Screws pass through a boat's plastic deck into a metal rail above it. The deck must be free to slide under the rail as it warms, yet no water may enter the hull at the screws. Design the seal between the deck's underside and the metal backing plate below it.

- The plate is 30 × 70 mm. Two screws lie on its long centreline, 20 mm either side of its middle.
- Each screw runs in a spacer 10 mm in diameter, which holds the plate 2 mm below the deck.
- The deck's holes are slots along the same line, 10.5 mm wide and 13.5 mm long. The deck moves up to 1.75 mm each way from centre.
- Salt water above, damp air below, and up to 60 °C in the sun.

A year's boats need sixteen.

A seal that lets the deck slide must be soft and must not be crushed by the screws. The spacers take the screws' force, so the gasket only has to fill a 2 mm gap. I use closed-cell EPDM sponge 3 mm thick: squeezed by a third, it presses on both faces, and its closed cells do not soak up water.

It has the plate's full outline, 30 × 70 mm with 5 mm corners, to give the widest land. The deck's slots end 26.75 mm from the middle, or 28.5 mm when the deck has moved. That leaves at least 6.5 mm of sponge beyond them, and nearly 10 mm at the sides.

Two 10 mm holes fit closely round the spacers, which also keep the gasket in place. Laser cutting from sheet needs no die for so few pieces.

CAD program (CadQuery, mm):

```python
"""Backing gasket."""

import cadquery as cq

spacer_d = 10
thin_sponge = 3
backing_pitch = 40
backing_size = (30, 70)
backing_screws = [(0, k * backing_pitch / 2) for k in (-1, 1)]

t = thin_sponge
corner = 5

result = (
    cq.Workplane("XY")
    .box(*backing_size, t, centered=(True, True, False))
    .edges("|Z")
    .fillet(corner)
    .cut(cq.Workplane("XY").pushPoints(backing_screws).circle(spacer_d / 2).extrude(t))
)
```
